On the spindle of a small stage, two ball bearings stand side by side, and a nut has to clamp their inner rings against the spindle's collar and stay tight while the drive reverses, with 40 N of thrust both ways. From the bearings' end face, the spindle carries an M4 x 0.5 thread up to 4.5 mm, where a coupling begins; the inner ring is 5.6 mm in outer diameter, the outer ring, which stands still, starts at 5.9 mm, and the finished spindle is pushed through a 7.4 mm hole. A spanner can reach the nut before that step, and the stage maker needs 500 nuts a year for dry indoor use.

The space is a ring between a 4 mm thread and a 7.4 mm hole, too small for a standard M4 hexagon nut, 7 mm across its flats but about 7.7 mm across its corners. A round nut of 6.6 mm passes the hole with 0.4 mm all round. Its 4.2 mm length stops 0.3 mm short of the coupling.

A nose of 5.4 mm diameter and 0.4 mm length presses on the inner ring alone. Without it, the 6.6 mm body would rub on the outer ring.

I turn it from stainless steel 303, with the bearing face and the thread in one chucking. A face out of square would tilt the ring and bend the spindle. Two flats, 5.5 mm apart and 1.8 mm long, are milled at the far end for the spanner. Removable threadlocker keeps it from working loose as the drive reverses.

CAD program (CadQuery, mm):

```python
"""Locknut."""

import cadquery as cq

SMALL_BREAK = 0.2
THREAD_MOUTH = 0.1
BEARING_BORE = 4
LOCKNUT_D, LOCKNUT_L, LOCKNUT_FLATS, LOCKNUT_FLATS_L = 6.6, 4.2, 5.5, 1.8
LOCKNUT_NOSE_D, LOCKNUT_NOSE_L = 5.4, 0.4


def half_section(points):
    """The section of a turned piece from its corners, as (diameter, z)."""
    return cq.Workplane("XZ").polyline([(d / 2, z) for d, z in points]).close()


locknut = half_section([
    (BEARING_BORE + 2 * THREAD_MOUTH, 0), (LOCKNUT_NOSE_D, 0), (LOCKNUT_NOSE_D, LOCKNUT_NOSE_L),
    (LOCKNUT_D - 2 * SMALL_BREAK, LOCKNUT_NOSE_L), (LOCKNUT_D, LOCKNUT_NOSE_L + SMALL_BREAK), (LOCKNUT_D, LOCKNUT_L),
    (BEARING_BORE, LOCKNUT_L), (BEARING_BORE, THREAD_MOUTH),
]).revolve(360, (0, 0, 0), (0, 1, 0))

flats = (
    cq.Workplane("XY", origin=(0, 0, LOCKNUT_L))
    .pushPoints([(-(LOCKNUT_FLATS + LOCKNUT_D) / 2, 0), ((LOCKNUT_FLATS + LOCKNUT_D) / 2, 0)])
    .rect(LOCKNUT_D, LOCKNUT_D)
    .extrude(-LOCKNUT_FLATS_L)
)

result = locknut.cut(flats)
```
